- A servo's second reduction gear: driven low down, it drives high up.
- Datum: underside of its wheel, z = 0, on the axis of a fixed 1.5 mm steel pin.
- The pin stands on a fixed post that reaches up inside the gear: 6.4 mm across up to z = 1, narrowing to a 3.1 mm thrust face at z = 4.75. The upper thrust face is at z = 12.5.
- Driver: 11 teeth, module 0.3, 20°, tip 4.12, centres 9.15, z = -0.6 to 2.75; 11 N; ratio 50:11.
- The driver's own wheel, 15.92 mm across, turns under this gear at the same centres, z = -1.6 to -0.6; the post is cut away on that side to let it pass.
- Driven, on the same side: 31 teeth, module 0.45, tip 14.82, centres 9.15, z = 8.8 to 12.3; 36 N at stall; ratio 31:9.
- Between them, a pinion 7.3 mm across turns at the same centres, z = 2.8 to 8.8.
- 720 rpm, greased, up to 60 °C.
- 100,000 a year.

The post takes the place where a hub would be, so the gear becomes a hat: a 50-tooth wheel as the brim, a cone over the post, then a stem and the 9-tooth pinion. The hollow tapers from 8.1 to 3.9 mm and clears the post by about 0.4 mm a side. Outside, the cone starts at 8.8 mm, which clears the neighbouring pinion by 1.1 mm.

The two tooth forces act far apart, and the wheel hangs below its bearing. A bore 7.5 mm long, through stem and pinion, limits the tilt: 0.04 mm of play over that length is 0.3°.

The small pinion carries 36 N, so the material is glass-filled nylon, PA6-GF30. Its teeth are shifted outward for thicker roots. In the mould, all teeth and the bore lie in one half, which keeps them concentric, and the conical hollow releases at once from the other.

The model, in CadQuery:

```python
"""Second gear. A conical hat that covers the pin's post, with a long bore through stem and pinion."""

import math
import cadquery as cq

DRAFT = 1.0
BORE_LEAD_IN = 0.2  # chamfers at pin bores
INSIDE_R, FLOOR_R = 0.4, 0.3  # where walls meet walls, and floors
STAGES = [(9, 52, 0.3, 0.45), (11, 50, 0.3, 0.45), (9, 31, 0.45, 0.4), (10, 27, 0.6, 0.1)]
CENTRES = [9.15, 9.15, 9.15, 11.1]
TIP_D = [(3.5, 15.92), (4.12, 15.36), (5.2, 14.82), (7.3, 17.0)]  # pinion, wheel: each mesh has a contact ratio of 1.3 or more
BACKLASH = [0.07, 0.07, 0.04, 0.04]  # shared by pinion and wheel; sizes hold for nylon conditioned in room air
PRESSURE_ANGLE, TIP_CLEARANCE = 20, 0.25  # the clearance in modules; each root is one arc, tangent to both flanks
WHEEL_Z = [23.0, 24.6, 33.4, 27.4]  # undersides of the four wheels
WHEEL_B = [1.0, 2.2, 3.5, 5.4]  # their face widths, which leave 0.6 between gears that overlap
WHEEL_TOP = [z + b for z, b in zip(WHEEL_Z, WHEEL_B)]
PIN_D = 1.5
BORE_PLAY = 0.04
PIN_BORE = PIN_D + BORE_PLAY
HAT_BORE, HAT_CEILING_D, HAT_CEILING = 8.1, 3.9, 29.4
HAT_D, STEM_D, STEM_Z, STEM_TOP = 8.8, 5.3, 30.8, 32.8
GATES, GATE_CIRCLES = 3, [6.0, 11.2, 6.6, 12.1]  # each gear is fed evenly round its axis, so that it comes out round
GATE_WELL_D, GATE_WELL_DEPTHS = 1.5, [0.15, 0.3]  # the gates' stubs lie sunk where a face runs close to another


def lean(height, angle):
    return height * math.tan(math.radians(angle))


def turned(points, x=0.0, y=0.0):
    """A solid of revolution about the upright through x, y; points are (radius, z)."""
    return cq.Workplane("XZ", origin=(x, y, 0)).polyline(points).close().revolve(360, (0, 0, 0), (0, 1, 0))


def peg(d, root, tip, x, y, slope):
    """A drafted boss or core pin, d across at its tip."""
    return turned([(0, root), (d / 2 + lean(abs(tip - root), slope), root), (d / 2, tip), (0, tip)], x, y)


def socket(d, mouth, floor, lead_in):
    """The room of a seat with a chamfered mouth, d across at its floor."""
    inward, r = math.copysign(lead_in, floor - mouth), d / 2
    return turned([(0, mouth), (r + lead_in * 0.6, mouth), (r, mouth + inward), (r, floor), (0, floor)])


def involute(angle):
    return math.tan(angle) - angle


def gear_plan(z, stage, pinion, toward):
    """Involute teeth of a stage's pinion or wheel. Toward its mate, the pinion shows a tooth and the wheel a gap."""
    small, large, module, shift = STAGES[stage]
    pressure = math.radians(PRESSURE_ANGLE)
    working = math.acos(module * (small + large) / 2 * math.cos(pressure) / CENTRES[stage])
    both_shifts = (small + large) * (involute(working) - involute(pressure)) / (2 * math.tan(pressure))
    count, shift = (small, shift) if pinion else (large, both_shifts - shift)
    tip, mate_tip = (d / 2 for d in (TIP_D[stage] if pinion else TIP_D[stage][::-1]))
    base, root, pitch = module * count / 2 * math.cos(pressure), CENTRES[stage] - mate_tip - TIP_CLEARANCE * module, 2 * math.pi / count
    thickness = math.pi / 2 + 2 * shift * math.tan(pressure) - BACKLASH[stage] / 2 / module
    obliquity = lambda r: math.acos(min(base / r, 1))
    half = lambda r: thickness / count + involute(pressure) - involute(obliquity(r))
    polar = lambda r, angle: (r * math.cos(angle), r * math.sin(angle))
    foot = root  # where the root's arc touches the flank
    for _ in range(20):
        gap = pitch / 2 - half(foot)
        foot = root / (math.cos(gap) - math.sin(gap) * math.tan(math.pi / 4 - (gap + obliquity(foot)) / 2))
    radii = [foot + (tip - foot) * (k / 6) ** 1.5 for k in range(7)]
    first = math.radians(toward) + (0 if pinion else pitch / 2)
    plan = cq.Workplane("XY", origin=(0, 0, z)).moveTo(*polar(foot, first - half(foot)))
    for k in range(count):
        middle = first + pitch * k
        rising, falling = ([polar(r, middle + side * half(r)) for r in radii] for side in (-1, 1))
        plan = (
            plan.spline(rising[1:], includeCurrent=True)
            .threePointArc(polar(tip, middle), falling[-1])
            .spline(falling[-2::-1], includeCurrent=True)
            .threePointArc(polar(root, middle + pitch / 2), polar(foot, middle + pitch - half(foot)))
        )
    return plan.close()


def gate_places(gear):
    """Where the mould feeds a gear; 0 is the first gear, 3 the output gear."""
    return [(GATE_CIRCLES[gear] / 2 * math.cos(2 * math.pi * k / GATES), GATE_CIRCLES[gear] / 2 * math.sin(2 * math.pi * k / GATES)) for k in range(GATES)]


def gate_wells(gear):
    return [peg(GATE_WELL_D, 0, GATE_WELL_DEPTHS[gear], x, y, slope=30) for x, y in gate_places(gear)]


def hat_hollow():
    ceiling = HAT_CEILING - WHEEL_Z[1]
    hollow = turned([(0, 0), (HAT_BORE / 2, 0), (HAT_CEILING_D / 2, ceiling), (0, ceiling)])
    return hollow.faces(">Z").edges().fillet(FLOOR_R)


ceiling, stem, crown, top = (z - WHEEL_Z[1] for z in (HAT_CEILING, STEM_Z, STEM_TOP, WHEEL_TOP[2]))
gear = (
    gear_plan(0, 1, False, 180)
    .extrude(WHEEL_B[1])
    .union(turned([(0, WHEEL_B[1]), (HAT_D / 2, WHEEL_B[1]), (STEM_D / 2 + lean(crown - stem, DRAFT), stem), (STEM_D / 2, crown), (0, crown)]))
    .edges("%CIRCLE")
    .filter(lambda e: e.IsClosed() and e.Center().z < crown - 0.01)
    .fillet(INSIDE_R)
    .union(gear_plan(crown, 2, True, 180).extrude(top - crown))
    .cut(hat_hollow())
    .cut(socket(PIN_BORE, ceiling, top, lead_in=BORE_LEAD_IN))
)
for well in gate_wells(1):
    gear = gear.cut(well)

result = gear
```
